The hot chamber of our vacuum oven hangs in a cool cabinet by this frame, which also carries the door. Datum: chamber axis at the frame's front face, seen from the front.

- Chamber: 258 mm square outside, about 280 °C. It hangs on eight 8 mm bushes with 16 mm flanges, two to a side, 178 mm from the axis and 90 mm either way. They need 2 mm of travel each way, square to their wall, for weld scatter and growth. Load: 142 N down, 260 N rearward.
- Hinges, right: M5 screws at x 207, heights 138, 96, -162 and -204. An 8 kg door pulls 58 N; when it is shut, the springs behind its glass also push the two hinges forward with up to 121 N in all, the most when overpressure lifts the glass.
- Keeper, left: M4 screws at x 204, heights ±11; 139 N. Hinges and keeper must adjust 1 mm each way, in tapped bars behind.
- Deck: 227.7 mm below; ST4.2 screws pass down through the frame at x ±209, 18 mm back.
- Shell: inner faces 227.3 mm to each side and 228.1 mm above; ST4.2 screws at heights ±150, 18 mm back.

It may not pass 70 °C. 300 a year.

Here a 280 °C chamber meets a frame that people can touch, so distance comes first. The opening is 334 mm square, which keeps the painted steel 38 mm from the chamber's walls. The bushes still bridge that gap: the eight steel arms that hold them pass about 0.19 W/K, which is 40 W from 280 °C to 70 °C. So distance alone doesn't prove the 70 °C limit, and the frame must be measured beside the bushes, at full heat, before the first batch.

I laser cut the frame from 1.2 mm DC01, fold four 25 mm flanges back and powder coat it. The flanges stiffen the opening and give deck and shell something to screw to. Outside it is 453.8 x 455.4 mm, 0.4 mm clear of the shell at each side and on top.

The bushes slide in eight slots that run square to the chamber's walls, with 4 mm between end centres. Six are 9.6 mm wide and leave room across as well. The lower one at each side is 8.3 mm wide: it fits its bush, and so carries the weight and sets the height.

Hinge holes are 7 mm for M5 and keeper holes 6 mm for M4. That gives the 1 mm of adjustment each way, and the tapped bars behind move with the screws.

The model, in FreeCAD:

```python
"""Front frame. Origin: on the chamber's axis, at the front face. Seen from the front x runs to the left, so the hinges are at -x; y runs up and z to the rear."""

import math

import FreeCAD as App
import Part
from FreeCAD import Vector

WIDTH, HEIGHT = 457, 561
DEPTH = 381  # rear lips to front face
SHEET = 1.2  # cabinet sheet; every fold has an inside radius of one thickness
INNER_W = WIDTH - 2 * SHEET
SHELL_PLAY = 0.4
CHASSIS_W = INNER_W - 2 * SHELL_PLAY
FLANGE = 25
DECK_Z = 104  # top of the control bay's roof
FLANGE_Y = DEPTH - 18  # line of the fastenings in the front flanges
FRAME_SCREWS = [(x, FLANGE_Y) for x in (-209, 209)]  # beside the chamber, where a driver reaches them
FRAME_SIDE_SCREW = 150  # shell to front frame, above and below the chamber's axis
TAP_PILOT = 3.2
M4_CLEAR = 4.5
SLIP_PLAY = 0.15
FRAME_H = HEIGHT - SHEET - SHELL_PLAY - DECK_Z
THROAT = 334
THROAT_R = 20
COLLAR_SLIDE, COLLAR_PLAY = 2, 0.8  # each way along and across the frame's slots, for the weldment's scatter and 0.63 of growth in the heat
COLLAR_BUSH = (8, 4.2, 2.5)
COLLAR_REACH, COLLAR_SPREAD = 178, 90
COLLAR_SCREWS = [p for a in (COLLAR_REACH, -COLLAR_REACH) for p in ((-COLLAR_SPREAD, a), (COLLAR_SPREAD, a), (a, -COLLAR_SPREAD), (a, COLLAR_SPREAD))]
DOOR = 427
BUFFER = (400, 8, 2)  # a rubber strip on the door's side, which meets the shell at 180 degrees
HINGE_OFF = (WIDTH - DOOR) / 4 + BUFFER[2] / 2
HINGE_X = -DOOR / 2 - HINGE_OFF
HINGE_LEVELS = (-150, 150)
BLOCK_SCREWS = (-12, -54)
BLOCK_SCREW_IN = 15
SET_PLAY = 1
KEEPER_X = 204
KEEPER_PITCH = 22


def folded(across, deep, t):
    """The section, on XZ, of a sheet with a square fold to +z at each side."""
    c = across - 2 * t  # centre of the folds, at z = 2 * t
    near, far = 2 * t * math.sqrt(0.5), t * math.sqrt(0.5)

    def line(x0, z0, x1, z1):
        return Part.makeLine(Vector(x0, 0, z0), Vector(x1, 0, z1))

    def fold(x0, z0, x1, z1, x2, z2):
        return Part.Arc(Vector(x0, 0, z0), Vector(x1, 0, z1), Vector(x2, 0, z2)).toShape()

    return Part.Face(Part.Wire([
        line(-across, deep, -across, 2 * t),
        fold(-across, 2 * t, -c - near, 2 * t - near, -c, 0),
        line(-c, 0, c, 0),
        fold(c, 0, c + near, 2 * t - near, across, 2 * t),
        line(across, 2 * t, across, deep),
        line(across, deep, across - t, deep),
        line(across - t, deep, across - t, 2 * t),
        fold(across - t, 2 * t, c + far, 2 * t - far, c, t),
        line(c, t, -c, t),
        fold(-c, t, -c - far, 2 * t - far, -across + t, 2 * t),
        line(-across + t, 2 * t, -across + t, deep),
        line(-across + t, deep, -across, deep),
    ]))


def pan(width, height, deep, t):
    """A sheet with its outer face on z = 0 and four flanges folded to +z; the corners are relieved."""
    parts = []
    for turn, across, along in ((0, width / 2, height / 2), (90, height / 2, width / 2)):
        half = along - 2 * t
        sheet = folded(across, deep, t)
        sheet.translate(Vector(0, -half, 0))
        pieces = [sheet.extrude(Vector(0, 2 * half, 0))]
        half = along - t - 0.2
        low = 2 * t + 0.5
        for x in (-across, across - t):
            pieces.append(Part.makeBox(t, 2 * half, deep - low, Vector(x, -half, low)))
        parts += [p.rotated(Vector(0, 0, 0), Vector(0, 0, 1), turn) for p in pieces]
    return parts[0].multiFuse(parts[1:]).removeSplitter()


HINGE_SCREWS = [(HINGE_X + BLOCK_SCREW_IN, level + z) for level in HINGE_LEVELS for z in BLOCK_SCREWS]
KEEPER_SCREWS = [(KEEPER_X, s * KEEPER_PITCH / 2) for s in (-1, 1)]


def collar_slots():
    """Each runs square to its wall. The lower one at each side fits its bush, and carries the chamber."""
    slots = []
    for x, z in COLLAR_SCREWS:
        play = SLIP_PLAY if z == -COLLAR_SPREAD else COLLAR_PLAY
        r = COLLAR_BUSH[0] / 2 + play
        c = COLLAR_SLIDE
        face = Part.Face(Part.Wire([
            Part.makeLine(Vector(-c, -r, 0), Vector(c, -r, 0)),
            Part.Arc(Vector(c, -r, 0), Vector(c + r, 0, 0), Vector(c, r, 0)).toShape(),
            Part.makeLine(Vector(c, r, 0), Vector(-c, r, 0)),
            Part.Arc(Vector(-c, r, 0), Vector(-c - r, 0, 0), Vector(-c, -r, 0)).toShape(),
        ]))
        slot = face.extrude(Vector(0, 0, SHEET))
        slot.rotate(Vector(0, 0, 0), Vector(0, 0, 1), 90 if abs(z) == COLLAR_REACH else 0)
        slot.translate(Vector(x, z, 0))
        slots.append(slot)
    return slots


frame = pan(CHASSIS_W, FRAME_H, FLANGE, SHEET)

throat = Part.makeBox(THROAT, THROAT, SHEET, Vector(-THROAT / 2, -THROAT / 2, 0))
throat = throat.makeFillet(THROAT_R, [e for e in throat.Edges if e.BoundBox.ZLength > SHEET / 2])
cuts = [throat] + collar_slots()
for places, d in ((HINGE_SCREWS, 5), (KEEPER_SCREWS, 4)):
    for x, y in places:
        cuts.append(Part.makeCylinder(d / 2 + SET_PLAY, SHEET, Vector(x, y, 0)))
for s in (-1, 1):
    cuts.append(Part.makeCylinder(TAP_PILOT / 2, WIDTH, Vector(-WIDTH / 2, s * FRAME_SIDE_SCREW, DEPTH - FLANGE_Y), Vector(1, 0, 0)))
for x, y in FRAME_SCREWS:
    cuts.append(Part.makeCylinder(M4_CLEAR / 2, HEIGHT / 2, Vector(x, 0, DEPTH - y), Vector(0, -1, 0)))

result = frame.cut(cuts).removeSplitter()
Part.show(result)
```
